Sixteen cables rise through the base axis of a robot and twist as it turns; this piece stands on the turning column and holds the clip that grips them at the top. The column offers a level pad with two M8 threads, 32 mm apart, on a line 95 mm from the axis. The clip is centred on the axis 183 mm above the pad, and its upright foot, 60 mm from the axis on the pad's side, has two M6 threads level with each other and 40 mm apart; a hand tugging at a cable may load the clip with 100 N in any direction, the place is dry, and the yearly need is 150.

An upright face over a level pad is an angle, so I bend one from 5 mm S235. The foot takes the M8 screws in 9 mm holes. The upright rises 199 mm and puts its outer face 35 mm from the screw line, which is 60 mm from the axis, where the clip's foot sits.

Both legs are 64 mm wide. The clip's centre is 183 mm above the foot's screws and 95 mm to their side, so 206 mm from them. The worst tug is square to that line, away from the mast and 27 degrees down, or toward it and as much up: 100 x 0.206 = 20.6 N m. Across the foot's two holes 46 mm of width is left, and the stress there is 108 MPa, against 235 for the steel. A gusset isn't needed.

The bend has an inner radius of 7.5 mm, one and a half times the sheet. The free corners are rounded by 8 mm, because cables pass close by, and the blank is tumbled before it is painted black. The clearance in the four holes lets the clip be centred over the axis.

The part in FreeCAD (millimetres):

```python
"""Cable mast. The origin lies on the pad, midway between the M8 screws; x points to the robot's axis, 95 mm away, and z up.

A1_MOTOR_FACE is the height of the pad and TOP_CLAMP_Z that of the clip's centre, both from the underside of the robot's base.
"""

import math
import FreeCAD as App
import Part
from FreeCAD import Vector

BRACKET_T = 5

TOP_CLAMP_Z = 495
A1_MOTOR_FACE = 312
PAD_SCREWS = (-16, 16)
MAST_PAD = (-95, 0)  # carries the upper cable clamp
HOLDER_SCREWS = (-20, 20)
HOLDER_FOOT = 60
MAST_BEND, MAST_RISE = -MAST_PAD[0] - HOLDER_FOOT - 2.5 * BRACKET_T, TOP_CLAMP_Z - A1_MOTOR_FACE - 2.5 * BRACKET_T

bend_radius = 1.5 * BRACKET_T
outer_radius = bend_radius + BRACKET_T
back = MAST_BEND + outer_radius
front = back - BRACKET_T
top = outer_radius + MAST_RISE + 16


def point(x, z):
    """A point of the side profile."""
    return Vector(x, -32, z)


def bend_middle(radius):
    return point(MAST_BEND + radius * math.sin(math.pi / 4), outer_radius - radius * math.cos(math.pi / 4))


# The flat base, then a bend and a leg
profile = Part.Wire([
    Part.LineSegment(point(-16, 0), point(MAST_BEND, 0)).toShape(),
    Part.Arc(point(MAST_BEND, 0), bend_middle(outer_radius), point(back, outer_radius)).toShape(),
    Part.LineSegment(point(back, outer_radius), point(back, top)).toShape(),
    Part.LineSegment(point(back, top), point(front, top)).toShape(),
    Part.LineSegment(point(front, top), point(front, outer_radius)).toShape(),
    Part.Arc(point(front, outer_radius), bend_middle(bend_radius), point(MAST_BEND, BRACKET_T)).toShape(),
    Part.LineSegment(point(MAST_BEND, BRACKET_T), point(-16, BRACKET_T)).toShape(),
    Part.LineSegment(point(-16, BRACKET_T), point(-16, 0)).toShape(),
])
piece = Part.Face(profile).extrude(Vector(0, 64, 0))

# Only the corners of the two free ends have edges as long as the sheet is thick
corners = [e for e in piece.Edges if abs(e.Length - BRACKET_T) < 1e-4]
piece = piece.makeFillet(8, corners)

holes = [Part.makeCylinder(9 / 2, BRACKET_T + 2, Vector(0, v, -1)) for v in PAD_SCREWS]
holes += [Part.makeCylinder(6.6 / 2, BRACKET_T + 2, Vector(front - 1, v, outer_radius + MAST_RISE), Vector(1, 0, 0))
          for v in HOLDER_SCREWS]

result = piece.cut(holes)
Part.show(result)
```
